A soft-serve freezing cylinder has a cooling coil round it, 116 mm over the tubes and at about -20 °C, in a cabinet that reaches 35 °C. This part insulates its left half, up to the vertical plane through the axis. Lengths count from the rear of the front flange: the space to fill ends at 242 mm. The flange covers a radius of 80 mm, and a steel bed lies 84 mm below the axis.

Two 8 mm copper tails leave the coil horizontally to the left, one 54 mm above the axis at 17 mm, the other 54 mm below it at 206 mm. They are already there when the insulation goes on from the left. An upright 16 mm inlet tube stands on the dividing plane at 220 mm. Moist air must not reach the coil. 200 a year.

Moisture decides the material: in open foam it would freeze on the coil, so this is closed-cell foam. A 20 mm sheet is laser-cut flat, bent hot to a half shell and drilled, which needs no mould.

The inside is 118 mm across, 1 mm clear of the tubes. The outside is 158 mm, which stays behind the flange and 5 mm above the bed. At 0.035 W/m K and 55 K, a full jacket of this size leaks about 10 W, and this half 5 W.

The tails cross the shell at a slant, so round holes won't do. Two slots, 14.5 mm wide, run round the shell from 8 to 55 and from 125 to 172 degrees from the top, and the half slides on along the tails. Half of a 17 mm hole clears the inlet tube by 0.5 mm.

Sealing the slots alone would still let moist air in through that gap, both ends of the shell and its joint with the right half. So all of them are closed with solvent-free butyl sealant, which sticks to foam, copper and steel and stays soft at -20 °C. Both ends and the dividing face are coated before the half goes on. The lower slot ends only 6 mm above the bed, where no hand reaches, so its part below the tail's path is also packed with foam and covered with butyl beforehand. It is squeezed 2 mm shorter by hand as it slides in, under 1% of its length, so that the coat isn't scraped off; let go, it presses the coat home. Then the rest of the slots is packed round the tails with offcuts of the same foam, and butyl is pressed over them, into the gap round the inlet tube and along the joints within reach. The right half's designer is asked to seal that half's ends and its side of the inlet tube in the same way.

The part in CadQuery (millimetres):

```python
"""Left jacket. y runs to the rear along the cylinder's axis from the flange's front face, so it reads 8 mm more than the brief's lengths; z is up, and left is -x.
Slots, inlet gap, ends and dividing face are sealed with butyl at assembly, which is not drawn."""

import math
import cadquery as cq


def polar(radius, angle):
    return (radius * math.cos(math.radians(angle)), radius * math.sin(math.radians(angle)))


BARREL_L = 250
END_PLATE_T = 8
COIL_PITCH = 18
COIL_TURNS = 10.5
COIL_START = 25
JACKET_D = 158
JACKET_T = 20
INLET_Y = 228
INLET_D = 16
TAIL_SLOT_W, TAIL_SLOTS = 14.5, [(COIL_START + 1, 8, 55), (COIL_START + COIL_PITCH * COIL_TURNS, 125, 172)]  # y, and angles from the top

side = -1
slots = TAIL_SLOTS
outer = JACKET_D / 2
inner = outer - JACKET_T

shell = (
    cq.Workplane("XZ", origin=(0, END_PLATE_T, 0))
    .moveTo(0, outer)
    .threePointArc((side * outer, 0), (0, -outer))
    .lineTo(0, -inner)
    .threePointArc((side * inner, 0), (0, inner))
    .close()
    .extrude(-(BARREL_L - END_PLATE_T))
)

inlet = cq.Workplane("XY", origin=(0, INLET_Y, 0)).circle((INLET_D + 1) / 2).extrude(JACKET_D)
shell = shell.cut(inlet)

for y, start, end in slots:
    slot = (
        cq.Workplane("XZ", origin=(0, y, 0))
        .polyline([(0, 0), polar(JACKET_D, 90 - side * start), polar(JACKET_D, 90 - side * end)])
        .close()
        .extrude(TAIL_SLOT_W / 2, both=True)
    )
    shell = shell.cut(slot)

result = shell
```
